A cable chain rolls out beside a robot track and needs a bed to lie in.

Distances along the track are from the screws of the chain's fixed end:
- the chain is 200 wide and 56 high. It starts 91 before those screws, and its lower run reaches 2,660 beyond them;
- the fixed end is held by two M6 bolts, 60 either side of the chain's middle;
- four supports, 50 wide, stand at 174, 1,024, 1,864 and 2,604. Each has two M5 threads, 40 either side of the middle;
- 30 off the middle, towards the track, sit a cable socket with an M16 neck at 94, and a cable clamp with two M4 screws 20 apart at 219.

A fitter of 90 kg may stand anywhere on it. Coolant mist and chips. Room: 3,000 long, 250 wide. Sixty a year.

The chain must be carried and kept in line, so I fold a channel: 216 wide outside and 30 high. In 3 mm sheet that leaves 210 inside, 5 to each side of the chain. The length is 2,850. It starts level with the chain's end and runs on about 100 past the farthest point where the lower run lifts off.

The upturned sides also make it stiff enough to stand on. The channel's modulus at the top of its sides is about 1,550 mm³. A fitter midway between supports 850 apart gives 900 x 850 / 4 / 1,550 = 123 MPa. On the free end, 265 past the first support, he gives 154. S235 yields at 235. A flat 3 mm sheet would bend under him.

All plain holes are laser-cut in the flat. Two M4 threads for the clamp are tapped in the sheet. Paint keeps the coolant off.

The part in CadQuery (millimetres):

```python
"""Tray.

x runs across it towards the track, y along it from the middle of its length, z up from its underside.
The screws of the chain's fixed end lie at y = -1333.75.
"""

import math
import cadquery as cq

CLEAR = {3: 3.4, 4: 4.5, 5: 5.5, 6: 6.6, 8: 9.0, 10: 11.0, 16: 17.5, 20: 22.0}  # ISO 273, medium
BEAM = 150
BEAM_Z = 130
BEAM_TOP = BEAM_Z + BEAM
BLOCK_H = 55
SEAT_H = 16
RAIL_Z = BEAM_TOP + SEAT_H
DECK_T = 19
DECK_Y = -72
DECK_Z = RAIL_Z + BLOCK_H
DECK_TOP = DECK_Z + DECK_T
POST_Y = 350
POST_W = 60
POST_H = 150
ARM_Z = DECK_TOP + POST_H
CHAIN_X = -955
CHAIN_Z = 186
CHAIN_H = 56
LINK = 62.5
UPPER_LINKS = 11
LOWER_LINKS = 37
CHAIN_R = 150  # radius of the chain's bend, on its pins
LINK_TURN = 2 * math.degrees(math.asin(LINK / (2 * CHAIN_R)))  # from straight to a link's stop
BEND_JOINTS = math.ceil(180 / LINK_TURN)
BEND_TURNS = [k * LINK_TURN for k in range(1, BEND_JOINTS)]
BEND_TOP = CHAIN_Z + LINK * sum(math.sin(math.radians(turn)) for turn in BEND_TURNS)
CHAIN_SLOPE = math.degrees(math.asin((ARM_Z - CHAIN_H / 2 - BEND_TOP) / (UPPER_LINKS * LINK)))  # the upper run falls from the chain's moving end to the bend
CHAIN_END_HOLES = (-60, 60)  # M6
CHAIN_TURNS = [0] * LOWER_LINKS + BEND_TURNS + [180 - CHAIN_SLOPE] * UPPER_LINKS
CHAIN_PINS = [[LINK * sum(part(math.radians(turn)) for turn in CHAIN_TURNS[:k]) for part in (math.cos, math.sin)] for k in range(len(CHAIN_TURNS) + 1)]
CHAIN_Y = round(DECK_Y + POST_Y + POST_W / 2 - CHAIN_PINS[-1][0])  # first pin
CHAIN_FIX_Y = CHAIN_Y + LINK / 2
TRAY_L, TRAY_W, TRAY_H, TRAY_T, TRAY_R = 2850, 216, 30, 3, 4
TRAY_Y = CHAIN_Y - POST_W + TRAY_L / 2
BRACKET_YS = (-1080, -230, 610, 1350)  # the four supports, from the middle of the track
TRAY_SCREW_XS = (-40, 40)
CABLE_X = CHAIN_X + 30
GRIP_HOLES = (-10, 10)
SOCKET_HOLE = 16.2
SOCKET_Y = CHAIN_Y + 2 * LINK
GRIP_Y = SOCKET_Y + 2 * LINK

TRAY_CUTS = (
    [(x, y - TRAY_Y, CLEAR[5]) for y in BRACKET_YS for x in TRAY_SCREW_XS]
    + [(x, CHAIN_FIX_Y - TRAY_Y, CLEAR[6]) for x in CHAIN_END_HOLES] + [(CABLE_X - CHAIN_X, SOCKET_Y - TRAY_Y, SOCKET_HOLE)]
)
TRAY_TAPS = [(CABLE_X - CHAIN_X + x, GRIP_Y - TRAY_Y) for x in GRIP_HOLES]  # M4

inside = (
    cq.Workplane("XY", origin=(0, 0, TRAY_T))
    .box(TRAY_W - 2 * TRAY_T, TRAY_L, TRAY_H - TRAY_T, centered=(True, True, False))
    .edges("|Y and <Z")
    .fillet(TRAY_R)
)
tray = (
    cq.Workplane("XY")
    .box(TRAY_W, TRAY_L, TRAY_H, centered=(True, True, False))
    .edges("|Y and <Z")
    .fillet(TRAY_R + TRAY_T)
    .cut(inside)
)
for x, y, diameter in TRAY_CUTS:
    tray = tray.pushPoints([(x, y)]).circle(diameter / 2).cutBlind(TRAY_T)
tray = tray.pushPoints(TRAY_TAPS).circle(4 / 2).cutBlind(TRAY_T)

result = tray
```
